When a robot joint loses power, this pin must rise 2.5 mm and stop a six-spoked steel star on the motor shaft. Take the top of the motor's end plate as z = 0. The pin is guided by a 7 mm bore through that plate, which is 7 or 9 mm thick, and the motor's winding begins at z = -8.5. The star lies from z = 1.2 to 2.7, and its spokes end 1.9 mm short of the pin's axis. A plunger above pushes the pin down and lifts it again by a T-slot: with the brake released, its lip lies from z = 3.3 to 4.2 with a 2.9 mm gap, under a space 4.9 mm wide and 1.3 mm high. A spoke strikes with up to 90 N. There are six to an arm, 18,000 a year.

One diameter has to block the spokes and another has to let them pass, so the pin is a head with a thin neck.

The head is 6.94 mm across and 8 mm long. Released, its top is at z = 0.7, half a millimetre under the star, and its foot at -7.3 clears the winding. Raised, the top reaches 3.2, past the star's upper face, with 4.8 mm still in the bore. The 2 mm neck leaves 0.9 mm to the passing spokes.

A 4 x 1.2 mm button hangs in the T-slot with 0.45 mm of float each way, so the bore alone guides the pin and the plunger cannot jam it.

Bending is slight: 90 N x 1.95 mm on a 6.94 mm round gives 5 MPa. Wear from the blows decides the material: 16MnCr5, turned, case hardened to 58 HRC and ground on the head.

CAD program (OpenSCAD, mm):

```openscad
// Brake pin. Its foot lies on z = 0 here, which is 7.3 below the end plate's top with the brake released.

$fn = 96;

LEAD_IN = 0.5;
PIN_D = 7;
PIN_HEAD = 8;
PIN_NECK = [2, 3.6];   // diameter, length
PIN_BUTTON = [4, 1.2]; // diameter, thickness

// The end plate's bore alone guides the head; the button hangs in the solenoid's plunger.
module brake_pin_profile() {
    r = PIN_D / 2 - 0.03;
    neck = PIN_NECK[0] / 2;
    button = PIN_BUTTON[0] / 2;
    under = PIN_HEAD + PIN_NECK[1];
    top = under + PIN_BUTTON[1];

    polygon([
        [0, 0],
        [r - LEAD_IN, 0],
        [r, LEAD_IN],
        [r, PIN_HEAD - 0.3],
        [r - 0.3, PIN_HEAD],
        [neck, PIN_HEAD],
        [neck, under],
        [button, under],
        [button, top - 0.3],
        [button - 0.3, top],
        [0, top]
    ]);
}

rotate_extrude()
    brake_pin_profile();
```
